Twelve tip holders stand in a row in a hand-held pipette, and this part guides them from 4.5 to 9 mm apart. Lengths run from the toe holder's axis toward the heel, widths from the row's centre plane, in mm.

The toe holder stays at 0; the last moves from 49.5 to 99. Each is 4.4 long, the last 9.2, with a neck 4.14 wide and 3.06 high between shoulders 5.8 wide, and should keep about 0.03 of play.

On the window side the housing grips the part in a 2.96 gap, under a continuous ledge from 4.6 out to a stop at 8.55. On the other side are 2 mm wide forks with 3.05 mouths, 5.85 out at their floors: single ones at -5.4 and 99.5, and threes, 3.4 apart, centred on 32, 56 and 80. The ejector comb slides against that edge.

The ends must lie between -8.8 and 105.2. A heavy hand pushes each tip up with 20 N. It sees 121 °C steam for 20 minutes. 2,000 a year.

The holders' play decides how straight the tips stand, so thickness and slot are the sizes that matter. I mill the track from 6061-T6 bar, faced on both sides, and hold the running faces to ±0.015 mm. It is 3 mm thick with a 4.2 mm slot, which leaves the necks 0.06 mm of play. A PTFE coat takes up half of that and lets the holders slide dry. It must be a resin-bonded coat that cures at about 150 °C: a sintered one is baked above 327 °C, which would anneal the T6 and take its yield down toward 55 MPa, hardly more than the 51 MPa that the fork side sees. Metal and coat both stand 121 °C.

The slot is open at the heel, because the shoulders are wider than the slot and the holders can only enter from an end. At the toe, 4.2 mm of solid metal ties the two sides together.

The fork side is the weak one: a strip 3.7 mm wide with a free span of 32 mm. At 4.5 mm spacing it carries 10 N per tip, or 2.2 N/mm. That gives 2.22 x 32² / 8 = 284 N mm on a section of 3.7 x 3² / 6 = 5.55 mm³, or 51 MPa, against a yield of about 275 MPa. The other strip is 6.4 mm wide and lies under the housing's ledge.

The part in build123d (millimetres):

```python
"""Track.

X runs toward the toe, with the toe holder's axis at X = 110, so a length in the brief is 110 - X.
Y runs from the row's centre plane toward the window side, and Z up from the underside.
"""

from build123d import *

FIRST_Y = 110
TRACK_T = 3
TRACK_Y = (5, 118.5)
TRACK_Z = (-5.8, 8.5)
TRACK_SLOT = 4.2
FITTING_L = 4.4

with BuildPart() as track:
    with BuildSketch():
        with Locations((TRACK_Y[0], TRACK_Z[0])):
            Rectangle(TRACK_Y[1] - TRACK_Y[0], TRACK_Z[1] - TRACK_Z[0], align=Align.MIN)
        SlotCenterToCenter(2 * (FIRST_Y + FITTING_L / 2), TRACK_SLOT, mode=Mode.SUBTRACT)
    extrude(amount=TRACK_T)

result = track.part
```
